- Joins a crosswise linear module to the carriage that moves it, and sets the two square.
- Datum: carriage centre, z = 0 on the carriage's top; x along the carriage's travel.
- Below: two wings with M5 threads at (±35, ±46.5), and 4 mm dowels standing 5 mm up at (0, ±46.5).
- Above: the cross module, 102 mm wide, covers everything from y = -20 on. Its M5 screws come down at (±37, 11) and (±37, 24), and its 5 mm dowels, which stand out 5 mm, at (±40, 37).
- A cable bracket hangs on the +x edge by two M4, at y = -38 and -27.
- Load: 720 N along x, 360 N upright, 49 Nm about y, 35 Nm about x.
- Height between the two: at most 12 mm. Plan: at most 102 x 102 mm.
- Indoors. 100 a year.

The cross module lies over two of the wing screws, so their heads must disappear, and all four are made alike. In a 10 mm plate they are sunk 5.5 mm, which hides a 5 mm head and leaves 4.5 mm under it.

The module's four screws reach 8 mm into the plate's threads. The 49 Nm acts over their 74 mm spacing: 49/0.074 = 0.66 kN, shared by two screws. The 35 Nm tips the module over its edge on the plate, 40 mm from the outer two, and adds at most 35/0.040/2 = 0.44 kN to each.

Squareness comes from the dowels. Each pair meets one reamed hole and one blind slot that points at the hole, because two holes would bind when the pins' distance scatters. The slots are 6 mm deep and open only in the joint faces.

The plate is 96 x 102 x 10 mm, milled from both sides in 6061. The two M4 threads for the bracket go into the edge at mid-thickness.

CAD program (CadQuery, mm):

```python
"""Main bridge plate."""

import cadquery as cq

PITCH = {3: 0.5, 4: 0.7, 5: 0.8, 6: 1, 8: 1.25}
TAP_DRILL = {3: 2.5, 4: 3.3, 5: 4.2, 6: 5, 8: 6.8}
CLEARANCE = {3: 3.4, 4: 4.5, 5: 5.5, 6: 6.6, 8: 9}
COUNTERBORE = {3: 6, 4: 7.5, 5: 10, 6: 11, 8: 14}
LEAD_IN = 0.5
SHAFT_PLAY = 0.02
DOWEL_SLOT_TRAVEL, DOWEL_SLOT_DEPTH = 1, 6  # of two dowels, one stands in a hole and the other in a slot
PLATE_DOWEL = 5
WIDTH = 102
BRIDGE_SCREWS_MAIN = [(x, s * 37) for x in (31, 44) for s in (-1, 1)]  # along and across the cross module, from its end at y = -20
BRIDGE_DOWELS = [(57, s * 40) for s in (-1, 1)]  # measured likewise; they set the cross module square
WING_HOLES = (70, 93)
DOWEL = 4
X_OVERHANG = 20  # from the carriage's centre back to that end of the cross module
MOUNT_T, MOUNT_SINK, BRIDGE_PLATE_L = 10, 5.5, 96
Y_ANGLE_SCREWS = (13, 24)
ANGLE_TAP_DEPTH = 9.5


def pair(span):
    return (-span / 2, span / 2)


def dowel_slot(level, spot, d, depth, angle):
    """A blind slot for the second of two dowels. It points at the first, so that their distance may scatter."""
    width = d + SHAFT_PLAY
    return (
        cq.Workplane("XY", origin=(*spot, level))
        .slot2D(DOWEL_SLOT_TRAVEL + width, width, angle)
        .extrude(depth)
    )


WING_DOWELS = [(0, y) for y in pair(WING_HOLES[1])]
X_DOWELS = [(-y, x - X_OVERHANG) for x, y in BRIDGE_DOWELS]
BRIDGE_SCREWS = [(-y, x - X_OVERHANG) for x, y in BRIDGE_SCREWS_MAIN]
ANGLE_SCREWS = [(y - WIDTH / 2, MOUNT_T / 2) for y in Y_ANGLE_SCREWS]

plate = cq.Workplane("XY").box(BRIDGE_PLATE_L, WIDTH, MOUNT_T, centered=(True, True, False))

# wings, bridge screws and the round dowel holes
plate = (
    plate.faces(">Z")
    .workplane(origin=(0, 0, MOUNT_T))
    .rarray(*WING_HOLES, 2, 2)
    .cboreHole(CLEARANCE[5], COUNTERBORE[5], MOUNT_SINK)
    .pushPoints(BRIDGE_SCREWS)
    .hole(5)
    .pushPoints(WING_DOWELS[:1])
    .hole(DOWEL)
    .pushPoints(X_DOWELS[:1])
    .hole(PLATE_DOWEL)
)

# dowel slots
plate = plate.cut(dowel_slot(0, WING_DOWELS[1], DOWEL, DOWEL_SLOT_DEPTH, 90))
plate = plate.cut(dowel_slot(MOUNT_T, X_DOWELS[1], PLATE_DOWEL, -DOWEL_SLOT_DEPTH, 0))

# lead-ins of the dowel holes and slots: the wings' below, the bridge's above
plate = (
    plate.faces("<Z")
    .edges(cq.selectors.BoxSelector((-5, -50, -1), (5, 50, 1)))
    .chamfer(LEAD_IN)
)
plate = (
    plate.faces(">Z")
    .edges(cq.selectors.BoxSelector((-45, 33, MOUNT_T - 1), (45, 41, MOUNT_T + 1)))
    .chamfer(LEAD_IN)
)

# angle screws
result = (
    plate.faces(">X")
    .workplane(origin=(BRIDGE_PLATE_L / 2, 0, 0))
    .pushPoints(ANGLE_SCREWS)
    .hole(TAP_DRILL[4], ANGLE_TAP_DEPTH + 2 * PITCH[4])
    .pushPoints(ANGLE_SCREWS)
    .hole(4, ANGLE_TAP_DEPTH)
)
```
